Air must not leak in between the suction fan of a robot vacuum and the duct under it. Please design the seal for that joint.

The datum is the inlet's axis, on the duct's flat roof. The duct has a 28 mm hole there, and its roof is flat out to a radius of 30 mm. The fan's underside is flat as well, with a 28 mm inlet on the same axis, and stands 1.4 mm above the roof. The fan is screwed to bosses of its own, so the seal carries no weight. The fan turns at 16,000 rpm and draws 1,800 Pa; its hum should not pass into the duct. Once built, the joint is opened only for repair. We build 200,000 robots a year, with one fan each.

The gap is fixed by the fan's bosses, so the seal only has to fill it softly. A ring of 2 mm foam is squeezed to 1.4 mm, or by 30%. It must be a soft closed-cell foam, such as EPDM, because air would seep through open cells that are squeezed so little. That takes up small errors in height, and the foam passes on little of the fan's hum.

The ring's hole is 28 mm, the same as both openings, so no edge stands in the air stream. It is 42 mm across outside. The 7 mm wide band still covers both rims if the fan sits a little off centre, and it stays well inside the roof's 30 mm radius.

A flat ring is die-cut from sheet with adhesive on one face. It is stuck to the duct first, and the fan is then lowered on to it.

The model, in OpenSCAD:

```openscad
// Fan seal.

$fn = 96;

FAN_INLET = 28;
THICKNESS = 2;

eps = 0.01;

difference() {
    cylinder(d = FAN_INLET + 14, h = THICKNESS);
    translate([0, 0, -eps])
        cylinder(d = FAN_INLET, h = THICKNESS + 2 * eps);
}
```
